Please design the floor of a countertop drinks machine. Full, the machine weighs about 220 kg and stands on four legs with 3/8-16 studs, at x = ±339, y = 30 and 508 mm. Datum: middle of the cabinet's front edge, y to the rear, z up from the floor's underside.

The cabinet's skin fits round it, 760 mm wide inside and from y = 1 to 537. Its screws come in at z = 13: at y = 55, 272 and 489 on the sides, and x = ±200 at the rear. Two tray arms fasten inside the sides at y = 22 and 112, z = 13, and run out forwards at x = ±374 to 378. Supports for a cold plate are screwed down at x = ±300, y = 96 and 456.

Eight syrup hoses come up at y = 24, every 76.2 mm from x = -291.5, water at x = -253, and a mains cord at x = -25. Two 1/4 inch CO2 tubes come up at x = -234 and 205, y = 21, and three thin leads from the carbonator run down beside the cord. Expect drips. 2,000 a year.

The floor has to spread 220 kg over four legs, about 540 N each, and give every neighbour an edge to screw to. One sheet does both: 2 mm galvanised steel, laser cut and bent into a shallow tray with a 30 mm rim. The rim stiffens the floor and takes the skin's screws in 3.2 mm pilot holes. Zinc is enough for drips in a hidden part, and costs less than stainless.

The front and rear rims stop at x = ±360. That relieves the corners for bending and lets the tray arms pass at 374.

The legs need more thread than 2 mm of sheet offers, so 12.5 mm holes locate weld nuts. Four slots of 104 × 26 mm each pass two syrup hoses 76.2 mm apart, with about 14 mm beyond each hose's centre. The water comes up between the first two, and the CO2 tubes pass the first and last slots. The cord and the three leads share a 22 mm hole for a grommet, between two slots. The plate supports are screwed from below through 5.5 mm holes.

CAD program (OpenSCAD, mm):

```openscad
// Base. Here z counts from the counter that the legs stand on, 102 mm below the floor's underside.

$fn = 96;
eps = 0.01;

SIDES = [-1, 1];

function mirrored(points) = [for (p = points, side = SIDES) [side * p[0], p[1]]];

SKIN = 1;
STEEL = 2;
PILOT = 3.2;
M5_CLEAR = 5.5;
HALF = 381;
DEPTH = 538;
LEG = 102;
LEG_NUT = 12.5;
SUPPLY_Y = 24;
SUPPLY_SLOT = [104, 26];
CORD_X = -25;  // the supply lines come up through slots in the base
SUPPLY_SLOTS = [for (k = [0:3]) [-253.4 + 152.4 * k, SUPPLY_Y]];  // each under two syrup inlets
CORD_HOLE = [CORD_X, SUPPLY_Y];
GROMMET_HOLE = 22;
LEGS = mirrored([[339, 30], [339, DEPTH - 30]]);
BASE_RIM = LEG + 30;
SCREW_LINE = LEG + 13;
SIDE_SCREWS = [for (y = [55, 272, 489]) [y, SCREW_LINE]];
BACK_SCREWS = mirrored([[200, SCREW_LINE]]);
ARM_STUDS = [for (y = [22, 112]) [y, SCREW_LINE]];
BEARERS = [[80, 1], [472, -1]];  // each web's y, and the way its foot points
BEARER_SCREWS = mirrored([for (b = BEARERS) [300, b[0] + 16 * b[1]]]);

half = HALF - SKIN;
front = SKIN;
back = DEPTH - SKIN;

// A rectangle that stands on y = 0, with its two lower corners rounded.
module trough(width, height, r) {
    hull() {
        for (side = SIDES)
            translate([side * (width / 2 - r), r])
                circle(r);
        translate([-width / 2, r])
            square([width, height - r]);
    }
}

// A sheet channel along Y, open at the top, with inside radius STEEL.
module channel(width, length) {
    height = BASE_RIM - LEG;
    rotate([90, 0, 0])
        linear_extrude(length, center = true)
            difference() {
                trough(width, height, 2 * STEEL);
                translate([0, STEEL])
                    trough(width - 2 * STEEL, height, STEEL);
            }
}

module floor_openings() {
    for (p = SUPPLY_SLOTS)
        translate(p)
            offset(r = 10) offset(delta = -10)
                square(SUPPLY_SLOT, center = true);
    for (p = LEGS)
        translate(p) circle(d = LEG_NUT);
    for (p = BEARER_SCREWS)
        translate(p) circle(d = M5_CLEAR);
    translate(CORD_HOLE) circle(d = GROMMET_HOLE);
}

// Holes along X, at points given as [y, z]
module side_holes(points, d) {
    for (p = points)
        translate([0, p[0], p[1]])
            rotate([0, 90, 0])
                cylinder(d = d, h = 2 * HALF, center = true);
}

module base() {
    difference() {
        translate([0, DEPTH / 2, LEG]) {
            channel(2 * half, back - front - 12);
            rotate([0, 0, 90])
                channel(back - front, 2 * (half - 20));
        }

        // Openings in the floor
        translate([0, 0, LEG - eps])
            linear_extrude(STEEL + 2 * eps)
                floor_openings();

        // Holes through both side walls, and through the back wall
        side_holes(SIDE_SCREWS, PILOT);
        side_holes(ARM_STUDS, 5);
        for (p = BACK_SCREWS)
            translate([p[0], DEPTH, p[1]])
                rotate([90, 0, 0])
                    cylinder(d = PILOT, h = 4);
    }
}

base();
```
